A child's thumb must be able to block the claws of a hand-worn water toy, and free them again. Inside the handle a flat bar slides toward −Y as the claws close. Please design the bolt that stops it.

Datum: X forward from the bar's centreline, Y from the middle of the bolt's slot, Z from the handle's parting plane.
- Slot: 5.0 wide, 3.3 high, X −20 to −4. The handle's outer wall is near X −16. The guide faces continue below the slot and end at X −4.1.
- Guide at +Y: two V notches, 0.45 deep, at X −12 and −9.
- Guide at −Y: a recess, X −11.5 to −6.5.
- Bar: X ±3.7, underside at Z −1.5. A shoulder below it, down to Z −6.6, ends at Y 2.8.

The blocked shoulder pushes with 29 N. The handle closes over the bolt. Wet, outdoors; 50,000 a year.

The bolt has to slide, click at both ends and take 29 N across its tip. One ABS moulding can do all three, with its click spring moulded in.

- **Travel:** a 2 mm wing in the 5 mm recess gives 3 mm, the pitch of the notches.
- **Foot:** it drops to Z −1.8, under the bar, and on to −4.8. Free, its toe stands at X −4.2, 0.5 mm clear of the bar. Locked, it reaches −1.2 and covers 2.5 mm of the shoulder. The guides back it up to X −4.1, so the load overhangs by under 2 mm and bends it with about 4 MPa.
- **Click:** a slot frees a leaf 1.15 mm thick, with its bump 9 mm from the root. Riding out of a notch bends it by 0.45 mm, which takes about 1.5 N at 1% strain.
- **Thumb pad:** 12 × 10 mm, outside the wall.

It is parted in its middle plane, with a step down to the toe.

The part in build123d (millimetres):

```python
"""Thumb lock. A bolt whose foot slides in front of the bar's shoulder; a leaf on its side clicks into a notch at each end."""

import math
from build123d import *

DRAFT = 1
FIT_DRAFT = 0.6  # ribs, bores and running faces
LOCK_STROKE = 3
LOCK_W = 5
LOCK_H = 3
LOCK_ROOM = (-11.5, -6.5)
LOCK_HEAD = -23.5
LOCK_TOE = -4.2
LOCK_LEAF, LOCK_CLICK, LOCK_BUMP = -21, -12, 0.55  # its detent: the leaf's root, and the place and height of its bump


def outline(points):
    """A face from corners (x, y) or (x, y, radius)."""
    if not isinstance(points, list):
        return points
    ring = list(points)
    if sum(a[0] * b[1] - a[1] * b[0] for a, b in zip(ring, ring[1:] + ring[:1])) < 0:
        ring.reverse()
    turns = []
    for before, here, after in zip(ring[-1:] + ring[:-1], ring, ring[1:] + ring[:1]):
        p, radius = Vector(*here[:2]), here[2] if len(here) > 2 else 0
        a, b = Vector(*before[:2]) - p, Vector(*after[:2]) - p
        half = math.radians(a.get_angle(b)) / 2
        run = min(radius / math.tan(half), *(v.length * (0.48 if len(o) > 2 and o[2] else 0.9) for v, o in ((a, before), (b, after))))
        a, b = a.normalized(), b.normalized()
        turns.append([p + a * run, p + (a + b).normalized() * (run * (1 - math.sin(half)) / math.cos(half)), p + b * run] if run > 0.01 else [p])
    arcs = [Edge.make_three_point_arc(*t) for t in turns if len(t) == 3]
    return Face(Wire([*arcs, *(Edge.make_line(a[-1], b[0]) for a, b in zip(turns, turns[1:] + turns[:1]))]))


def rect(x0, x1, y0, y1, radius=0):
    return [(x0, y0, radius), (x1, y0, radius), (x1, y1, radius), (x0, y1, radius)]


def slab(plan, z0, z1, lean=DRAFT, edge=0, blend=0, at=Plane.XY):
    """A plan extruded from z0, where it is true, to z1, with its sides drafted by lean; edge chamfers the far end and blend rounds it."""
    way = 1 if z1 > z0 else -1
    solid = extrude(outline(plan).moved(Pos(0, 0, z0)), amount=abs(z1 - z0), dir=(0, 0, way), mode=Mode.PRIVATE).solid()
    if lean:
        solid = solid.draft([f for f in solid.faces() if abs(f.normal_at().Z) < 0.5], Plane((0, 0, z0), z_dir=(0, 0, way)), lean)
    if edge or blend:
        far = min(solid.faces(), key=lambda f: abs(f.center().Z - z1)).edges()
        solid = solid.chamfer(edge, None, far) if edge else solid.fillet(blend, far)
    return solid.moved(at.location)


def within(solid, *limits):
    """What of a solid lies inside all the limits."""
    for limit in limits:
        solid = Compound(solid.intersect(limit).solids())
    return solid


def pad(plan, z0, z1, lean=DRAFT, clip=None, **more):
    solid = slab(plan, z0, z1, lean, **more)
    add(within(solid, clip) if clip else solid)


def pocket(plan, z0, z1, lean=DRAFT, clip=None, **more):
    solid = slab(plan, z0, z1, lean, **more)
    add(within(solid, clip) if clip else solid, mode=Mode.SUBTRACT)


half, face, toe, wing = LOCK_W / 2 - 0.1, LOCK_H / 2, LOCK_TOE, LOCK_ROOM[1] - LOCK_STROKE
head, tip, leaf = LOCK_HEAD, LOCK_CLICK + 1, half - 1.15
with BuildPart() as lock:
    pad([(head - 1, -half), (LOCK_ROOM[0], -half), (LOCK_ROOM[0], -3.8), (wing, -3.8), (wing, -half), (toe - LOCK_STROKE, -half), (toe - LOCK_STROKE, half),
         (LOCK_CLICK + 0.75, half), (LOCK_CLICK, half + LOCK_BUMP), (LOCK_CLICK - 0.75, half), (head - 1, half)], -face, face, 0)
    pocket([(LOCK_LEAF, leaf - 1, 0.4), (tip + 1, leaf - 1), (tip + 1, half + 1), (tip, half + 1), (tip, leaf), (LOCK_LEAF, leaf, 0.4)], -2, 2, 0)
    pad(rect(tip + 1, toe - LOCK_STROKE, -half, half), -face, -face - 0.3, 0)
    pad([(tip + 1, -half), (toe, -half), (toe, half - 0.4), (toe - 0.6, half), (tip + 1, half)], -face - 0.3, -4.8, FIT_DRAFT)
    for way in (1, -1):
        pad([(head, -6), (head, 6), (head - 2.5, 6, 1), (head - 3.5, 0, 12), (head - 2.5, -6, 1)], 0, way * 5, blend=0.7)

result = lock.part
```
